Sheet steel slides over this table into the first pair of rollers of a press feeder. Distances are back from the lower roller's axis, depths down from its top, in mm.

- Side plates: 640 apart, ending at 459. The roller's radius is 30.
- Fixings at 67, 247 and 427, depth 21. The far plate has 5.5 holes for M5; the near one has 8 mm shoulder pins, 10 long. Plate spacing may vary by 1 mm.
- Screw heads, 13 in diameter, stand 15.5 in from both plates at 40, depth 2.
- The sheet must pass just above the table.
- A proximity switch, 12 in diameter, looks up at 72 on the centre line; its range is 4. It hangs from the table on a welded bracket, with its face at depth 2.5.
- Two edge guides, each with M6 screws at 257 and 397, set anywhere from 110 to 295 off the centre line.
- A leaning hand: 300 N.
- 60 a year, oily.

The table spans 640 mm but may hardly sag, or the switch loses the sheet. Flat 2.5 mm steel would sink 14 mm under 300 N in the middle. With a 20 mm lip folded down along both free edges, I rises from about 540 to 10,800 mm⁴ and the sag of the section as a whole falls to about 0.7 mm. With the hand on one lip alone it is about 1.4 mm. In the middle the flat sheet also dips some 2.5 mm between the lips, so a hand there goes down about 3 mm. The switch, 36 mm behind the front lip, then sinks about 1.2 mm. That would put it 3.7 mm from a sheet that stayed up, too far: a switch of range 4 is only sure to see steel up to 0.81 of that, 3.2 mm. But the hand leans on the sheet and takes it down too, by 5 mm under the hand and, as the rollers hold its front end, by about 1 mm over the switch. That leaves 2.7 mm. A hand on the bare table behind a sheet's tail would not take it down, but the feeder runs only inside an interlocked fence, out of reach.

So it is a tray in S235, laser cut, folded on four sides and zinc plated. The flanges at the plates are 32 mm deep and take the fixings. The far one holds clinch nuts. The near one has 8.2 mm holes that slide on the pins, and it stands 1.5 mm short of its plate to take up the spacing.

The corners are cut out 13 x 18 mm, which clears the screw heads by 2.5 mm. A 24 mm hole lets the switch see the sheet. Four slots, 6.6 mm wide, carry the edge guides.

The model, in CadQuery:

```python
"""Infeed table.

x runs toward the roller, whose axis lies at x = 27. y = 0 is the centre line, with the far plate at +y.
z = 0 is the table's top, 2 below the roller's top; the constants in _Z are heights over the floor.
"""

import cadquery as cq

SIDES = (-1, 1)
CLEAR = {3: 3.2, 4: 4.5, 5: 5.5, 6: 6.6, 8: 9, 10: 11, 12: 12.5, 16: 16.4, 20: 20.4, 22: 22.4, 25: 25.4}
CLINCH_HOLE = 6.4
INNER_Y = 320  # half the width between the side plates
FIRST_ROLL_X = 27
ROLL_Z = 803
ROLL_D = 60
PASS_Z = ROLL_Z + ROLL_D / 2
PLATE_LEFT = -432
REST_D = 8
REST_L = 10
REST_PLAY = 0.2
TABLE_T, TABLE_FLANGE, TABLE_GAP, TABLE_SCREW_Z = 2.5, 32, 36, 812
TABLE_FLOAT = 1.5  # a table is screwed to the far side plate, and slides on shoulder screws at the near one
TABLE_LIP = 20  # folded down along both free edges, to carry the table from plate to plate
TABLE_NOTCH = (13, 18)  # in each corner; the two by the roller clear the screw heads on the side plates
TABLE_Z = PASS_Z - 2
INFEED = (PLATE_LEFT + 6, FIRST_ROLL_X - TABLE_GAP)
INFEED_SCREW_XS = (-400, -220, -40)
GUIDE_X = -300
GUIDE_BOLTS = 140
GUIDE_SLOT = (110, 295)
EYE_X = -45
EYE_HOLE = 24


def channel(plane, a0, a1, depth, span):
    """A table's sheet, folded down from z = 0 with its outer faces at a0 and a1; span: its ends along the plane's normal."""
    t = r = TABLE_T
    outer = r + t
    return (
        cq.Workplane(plane)
        .workplane(offset=span[0])
        .moveTo(a1, -depth)
        .lineTo(a1, -outer)
        .tangentArcPoint((-outer, outer))
        .lineTo(a0 + outer, 0)
        .tangentArcPoint((-outer, -outer))
        .lineTo(a0, -depth)
        .lineTo(a0 + t, -depth)
        .lineTo(a0 + t, -outer)
        .tangentArcPoint((r, r))
        .lineTo(a1 - outer, -t)
        .tangentArcPoint((r, -r))
        .lineTo(a1 - t, -depth)
        .close()
        .extrude(span[1] - span[0])
    )


def table(x0, x1, screw_xs, eye_x):
    """A tray between the side plates, its top on z = 0: a flange at each plate, a lip along each free edge, and open corners."""
    flanges = channel("YZ", TABLE_FLOAT - INNER_Y, INNER_Y, TABLE_FLANGE, (x0 + TABLE_NOTCH[0], x1 - TABLE_NOTCH[0]))
    lips = channel("XZ", x0, x1, TABLE_LIP, [s * (INNER_Y - TABLE_NOTCH[1]) for s in SIDES])
    tray = flanges.union(lips)
    for s, d in zip(SIDES, (REST_D + REST_PLAY, CLINCH_HOLE)):
        holes = (
            cq.Workplane("XZ", origin=(0, s * INNER_Y, TABLE_SCREW_Z - TABLE_Z))
            .pushPoints([(x, 0) for x in screw_xs])
            .circle(d / 2)
            .extrude(s * REST_L)
        )
        tray = tray.cut(holes)
    eye = cq.Workplane("XY").center(eye_x, 0).circle(EYE_HOLE / 2).extrude(-TABLE_FLANGE)
    return tray.cut(eye)


guide_slots = (
    cq.Workplane("XY", origin=(GUIDE_X, 0, 0))
    .rarray(GUIDE_BOLTS, sum(GUIDE_SLOT), 2, 2)
    .slot2D(GUIDE_SLOT[1] - GUIDE_SLOT[0] + CLEAR[6], CLEAR[6], 90)
    .extrude(-TABLE_T)
)

result = table(*INFEED, INFEED_SCREW_XS, EYE_X).cut(guide_slots)
```
